On an embroidery machine's two outer needles, sequins or cord arrive from the front. The presser foot there must hold the cloth and leave that way free.

- Datum: needle axis at cloth level, needle up. X right, Y rear.
- It slides on the 6.96 mm needle bar. Neighbouring bars stand 15 mm away.
- A spring, 11.2 mm across, pushes it down from above at Z 108 with 4.5 to 8 N.
- It rests at Z 70 on a washer over the needle clamp. The clamp spans X -5.7 to 8.3, as do its neighbours about their own needles. It reaches back to Y 6 and travels down past the foot.
- It drops 20 mm, until it meets a washer whose top is at Z 87, and then ends 2 mm above cloth level.
- The case's guide bar has its front face at Y -7.2, from Z 75 to 85. Use it against turning.
- A thread wiper passes at X -2.3 to 4.4 behind the needle.
- Sequins: 4 mm.
- 1,000 strokes a minute. 300 a year.

One bent strip can do all of this and stay light. I cut it by laser from 1 mm 16MnCr5, bend it, case-harden it against wear from bar and thread, and chrome it.

Two eyes, reamed in line to 7.1 mm, ride on the bar 37 mm apart, so the foot cannot tilt much. The upper takes the spring and lands on the stop washer. The lower rests on the clamp's washer. Between them the strip runs down in front of the guide bar with 0.3 mm of gap, which stops it turning.

The leg goes down behind the needle at Y 7, 1 mm clear of the passing clamp. Below Z 44 it narrows to 2.7 mm on the left side, and the wiper passes beside it with 1 mm of gap. Turning in the gap at the guide bar can bring the leg 0.4 mm nearer, and play in the eyes another 0.2 mm, so 0.4 mm is left. A leg of 3.2 mm would start with only 0.5 mm, and the two could touch.

The sole ends 2.4 mm behind the needle: half a sequin plus 0.4 mm. Everything in front is open. At 11.5 mm wide, it leaves 3.5 mm to a neighbour of the same width. On the right-hand needle it drops past the next clamp with 0.7 mm of gap.

CAD program (CadQuery, mm):

```python
"""Open foot. For needles 1 and 15: its sole ends behind the needle, so that sequin and cord come to it from the front."""

import cadquery as cq

LOWER_GUIDE_Z = (75, 85)
BAR_D = 7
BAR_Z = (60, 252)
CLAMP_H = 8
FOOT_Z = 22
FOOT_T = 1
FOOT_DROP = 20
CUSHION_T = 2
FOOT_X = (-6, 5.5)
FOOT_LEGS_Y = (-8, 7.5)
FOOT_LEG_W = 2.7
EYE_Z, LOWER_EYE_Z = LOWER_GUIDE_Z[1] + CUSHION_T + FOOT_DROP, BAR_Z[0] + CLAMP_H + CUSHION_T
SEQUIN_D = 4


def foot_strip(reach):
    """Two eyes, reamed in line, ride on the bar: the upper under the spring, the lower on the clamp's cushion. Between them the strip lies along
    the guide of the case, which keeps it from turning. Its leg stands behind the needle and aside, and lets the wiper pass."""
    (front, back), leg = FOOT_LEGS_Y, FOOT_X[0] + FOOT_LEG_W
    half = FOOT_T / 2
    strip = (
        cq.Workplane("YZ", origin=(FOOT_X[0], 0, 0))
        .polyline([
            (6, EYE_Z + FOOT_T),
            (front - half, EYE_Z + FOOT_T),
            (front - half, LOWER_EYE_Z),
            (back - half, LOWER_EYE_Z),
            (back - half, FOOT_Z + FOOT_T),
            (reach, FOOT_Z + FOOT_T),
            (reach, FOOT_Z),
            (back + half, FOOT_Z),
            (back + half, LOWER_EYE_Z + FOOT_T),
            (front + half, LOWER_EYE_Z + FOOT_T),
            (front + half, EYE_Z),
            (6, EYE_Z),
        ])
        .close()
        .extrude(FOOT_X[1] - FOOT_X[0])
    )
    # inside of the bends, then outside
    strip = strip.edges("|X").edges(">>Y[1] or >>Y[-2]").fillet(1.5 * FOOT_T)
    strip = strip.edges("|X").edges("<Y or >Y").fillet(2.5 * FOOT_T)

    beside_leg = (
        cq.Workplane("XZ", origin=(0, back + 1, 0))
        .polyline([(leg, FOOT_Z - 1), (leg, 44), (FOOT_X[1] + 1, 60), (FOOT_X[1] + 1, FOOT_Z - 1)])
        .close()
        .extrude(3.3)
    )
    eyes = (
        cq.Workplane("XY", origin=(0, 0, LOWER_EYE_Z))
        .circle((BAR_D + 0.1) / 2)
        .extrude(EYE_Z + FOOT_T - LOWER_EYE_Z)
    )
    return strip.cut(beside_leg).cut(eyes)


result = foot_strip(SEQUIN_D / 2 + 0.4)
```
